Design the first compound gear of a small servo, running free on a fixed, hardened 1 mm pin. With z measured up the pin from the gear's seat, a brass pinion (8 teeth, module 0.2, 20°, shifted +0.45) drives it from an axis 5.72 mm away, covering z = -0.15 to 1.35. On the opposite side it drives a 39-tooth, module 0.25 wheel (shifted -0.5), 6.02 mm away, which occupies z = 1.1 to 2.5 and overlaps this gear in plan. Another gear on the same pin sits on top at z = 2.85, with 0.1 mm of shared end float. Both centre distances include 0.02 mm of play. It turns at 4,240 rpm and passes 4.7 mN m at stall, greased, at up to 50 °C. Yearly need: 30,000.

The centre distances settle the teeth. Less the 0.02 mm of play, 5.70 mm at module 0.2 leaves 49 for the wheel, and 6.00 mm at module 0.25 leaves 9 for the pinion. Their shifts mirror the mates': -0.45 and +0.5.

The wheel's teeth carry only 4.7 / 4.9 = 1 N at stall, and the pinion's 4.7 / 1.125 = 4.2 N. Plain PA6 should bear both, with a stall at 50 °C to be tested, and without glass it does not scour the brass pinion. Injection moulding makes wheel and pinion in one shot.

The wheel is 0.8 mm thick. That leaves 0.3 mm under the overlapping wheel, and still 0.2 mm when this gear floats up. The pinion runs on to z = 2.85, where it carries the gear above.

The bore is 1.04 mm, for free running on the pin. The gate sits in a well 0.3 mm deep on the underside, so its scar cannot rub on what lies below. It lies across from a pinion tooth, so the weld line runs up the middle of that tooth and not through a root.

CAD program (FreeCAD, mm):

```python
"""Gear A."""

import FreeCAD as App
import Part
from FreeCAD import Vector
from math import acos, cos, pi, radians, sin, tan

SMALL_LEAD_IN = 0.15
DECK_TOP = 15.7
# module, pinion, wheel, shift, pinion_addendum, wheel_addendum; in modules: pinions are shifted out, wheels in
STAGES = [(0.2, 8, 49, 0.45, 1.37, 0.6), (0.25, 9, 39, 0.5, 1.42, 0.65), (0.3, 10, 30, 0.25, 1.3, 0.75), (0.4, 7, 23, 0.3, 1.27, 0.55)]
PRESSURE_ANGLE = radians(20)
THINNING, FLANK_DEPTH = 0.03, 0.85  # in modules: backlash a tooth; the involute's depth under the pitch circle
GAP = 0.2
PIN_FLOAT, SHAFT_FLOAT = 0.1, 0.15  # end float: shared by this gear and the one above it on the pin; over the 39-tooth wheel
RUN_PLAY = 0.04
FACE_A = 0.8
FACE_B = 1.4
DECK_RELIEF = 0.3
PIN_BOSS_H = 0.15
GEAR_A_Z = DECK_TOP - DECK_RELIEF + PIN_BOSS_H
GEAR_B_Z = GEAR_A_Z + FACE_A + PIN_FLOAT + GAP
GEAR_C_Z = GEAR_B_Z + FACE_B + SHAFT_FLOAT + GAP
GATE_X, GATE_WELL_D, GATE_WELL_DEPTH = -2.7, 1.2, 0.3  # across from a tooth of the pinion
PIN_D = 1


def polar(r, angle):
    return Vector(r * cos(angle), r * sin(angle), 0)


def bore(d, mouth, end, lead_in):
    """A round hole on the z axis from its chamfered mouth to its end."""
    way = 1 if end > mouth else -1
    axis = Vector(0, 0, way)
    chamfer = Part.makeCone(d / 2 + lead_in, d / 2, lead_in, Vector(0, 0, mouth), axis)
    hole = Part.makeCylinder(d / 2, abs(end - mouth) - lead_in, Vector(0, 0, mouth + way * lead_in), axis)
    return hole.fuse(chamfer)


def gear_outline(module, teeth, shift, addendum, gap_at):
    """Involute spur teeth whose flanks run into full round roots; one gap faces the angle gap_at."""
    pitch_r = module * teeth / 2
    base_r, tip_r = pitch_r * cos(PRESSURE_ANGLE), pitch_r + module * addendum
    start_r, end_r = max(base_r, pitch_r - FLANK_DEPTH * module), tip_r + 0.05 * module

    def roll(r):
        return acos(min(base_r / r, 1))

    def half_gap(r):
        tooth = (pi / 2 + 2 * shift * tan(PRESSURE_ANGLE) - THINNING) / teeth
        return pi / teeth - tooth - (tan(PRESSURE_ANGLE) - PRESSURE_ANGLE) + (tan(roll(r)) - roll(r))

    def flank(side):
        curve = Part.BSplineCurve()
        curve.interpolate([polar(r, side * half_gap(r)) for r in radii])
        return curve.toShape()

    lean = roll(start_r) - half_gap(start_r)
    root_r = base_r * (1 / cos(lean) + tan(lean) - tan(roll(start_r)))
    radii = [start_r + (end_r - start_r) * (k / 5) ** 1.5 for k in range(6)]
    outer = Vector(tip_r + module, 0, 0)
    root = Part.Arc(polar(start_r, half_gap(start_r)), Vector(root_r, 0, 0), polar(start_r, -half_gap(start_r)))
    gap = Part.Face(Part.Wire([
        root.toShape(),
        flank(-1),
        Part.LineSegment(polar(end_r, -half_gap(end_r)), outer).toShape(),
        Part.LineSegment(outer, polar(end_r, half_gap(end_r))).toShape(),
        flank(1),
    ]))
    gaps = [gap.rotated(Vector(0, 0, 0), Vector(0, 0, 1), 360 * i / teeth) for i in range(teeth)]
    blank = Part.Face(Part.Wire(Part.Circle(Vector(0, 0, 0), Vector(0, 0, 1), tip_r).toShape()))
    outline = blank.cut(gaps).Faces[0]
    return outline.rotated(Vector(0, 0, 0), Vector(0, 0, 1), gap_at)


def wheel_outline(stage, mate_at):
    module, _, teeth, shift, _, addendum = stage
    return gear_outline(module, teeth, -shift, addendum, mate_at)


def pinion_outline(stage, mate_at):
    module, teeth, _, shift, addendum, _ = stage
    return gear_outline(module, teeth, shift, addendum, mate_at + 180 / teeth)


wheel = wheel_outline(STAGES[0], 180)
face = FACE_A
pinion = pinion_outline(STAGES[1], 0)
height = GEAR_C_Z - GEAR_A_Z
bore_d = PIN_D + RUN_PLAY

gear = wheel.extrude(Vector(0, 0, face)).fuse(pinion.extrude(Vector(0, 0, height))).removeSplitter()
gear = gear.cut(bore(bore_d, 0, height, SMALL_LEAD_IN))
# a well keeps the gate's scar off what lies below; across from it, the weld line runs up the middle of a tooth
gear = gear.cut(Part.makeCylinder(GATE_WELL_D / 2, GATE_WELL_DEPTH, Vector(GATE_X, 0, 0)))

result = gear
Part.show(result)
```
